A hollow motor shaft turns at 5,000 rpm in two angular-contact bearings, and something must clamp their inner rings against the shaft's collar. When the machine pushes, its whole thrust also passes here: up to 5.5 kN.

- Shaft: M25 × 0.75 external thread, reaching 7 mm ahead of the bearing's face.
- Inner ring: 25 mm bore, 32 mm outside. The outer ring and its shim, 37 mm inside, stand still.
- Room: a 41 mm bore that ends 9.5 mm ahead of the bearing's face. With the cover off, the housing's 47 mm bore still stands 5.5 mm ahead of that face; shaft, bearings and nut go into it as one.
- It must be tightened from the front before the cover goes on, stay put through reversals, and come off undamaged for service.
- 1,000 a year.

Thrust and clamping both go through the thread, so it runs the nut's full 6.5 mm. Half of π × 24.5 × 6.5 mm is in shear, about 250 mm², and 5.5 kN gives 22 MPa. In 42CrMo4 that is light.

Thread and thrust face are turned in one chucking, because a face out of square would tilt the bearing. The outside is 34 mm, 3.5 mm clear of the bore around it, and tapers to 30 mm at the bearing. The nut therefore bears on the inner ring only.

Four slots in the front face, 5 mm wide and 2.6 mm deep, take a spanner from the open end. They leave 1.5 mm of metal over the thread. Midway between two slots is a radial M3 hole for a set screw; a soft-tipped one locks the nut and spares the fine thread. Its key goes in from the side, where the housing would be in the way, so the screw is tightened on the bench, and for service the shaft comes out first. The nut is blackened.

The model, in build123d:

```python
"""Locknut. z = 0 is its front face; z runs back to the bearing's face, at 6.5."""

from math import sqrt
from build123d import *

THRUST_BORE = 25
COLLAR_D = 30
LOCKNUT_D = 34
LOCKNUT_T = 6.5
LOCKNUT_SLOT = (5, 3, 2.6)
LOCKNUT_SCREW_Z = 2.6
LOCKNUT_SCREW_ANGLE = 45
LOCKNUT_OUTSIDE = [(LOCKNUT_D, 0, 0.5), (LOCKNUT_D, LOCKNUT_T - 1.5), (COLLAR_D, LOCKNUT_T)]
LOCKNUT_INSIDE = [(THRUST_BORE, 0), (THRUST_BORE, LOCKNUT_T)]


def chamfered(rows, inside=False):
    """The rows as (diameter, z) points, with each chamfer drawn; a chamfer at an end runs to the end face."""
    points, face = [], 1 if inside else -1
    for k, (d, z, *cut) in enumerate(rows):
        if not cut:
            points.append((d, z))
            continue
        for near in (k - 1, k + 1):
            to_d, to_z = rows[near][:2] if 0 <= near < len(rows) else (d + face, z)
            run = sqrt(((to_d - d) / 2) ** 2 + (to_z - z) ** 2)
            points.append((d + (to_d - d) * cut[0] / run, z + (to_z - z) * cut[0] / run))
    return points


def half_section(outside, inside=None):
    """Half a turned section, solid to the axis unless it has an inside."""
    outer = chamfered(outside)
    inner = chamfered(inside, True) if inside else [(0, outer[0][1]), (0, outer[-1][1])]
    with BuildSketch(Plane.XZ) as sketch:
        Polygon(*[(d / 2, z) for d, z in inner + outer[::-1]], align=None)
    return sketch.sketch


def circles(d, centres, plane=Plane.XY):
    with BuildSketch(plane) as sketch:
        with Locations(*centres):
            Circle(d / 2)
    return sketch.sketch


with BuildPart() as part:
    revolve(half_section(LOCKNUT_OUTSIDE, LOCKNUT_INSIDE), Axis.Z)
    width, radial, deep = LOCKNUT_SLOT
    with BuildSketch():
        with PolarLocations(LOCKNUT_D / 2, 4):
            SlotOverall(2 * radial, width)
    extrude(amount=deep, mode=Mode.SUBTRACT)
    extrude(circles(3, [(0, LOCKNUT_SCREW_Z)], Plane.YZ.rotated((0, 0, LOCKNUT_SCREW_ANGLE))), LOCKNUT_D, mode=Mode.SUBTRACT)

result = part.part
```
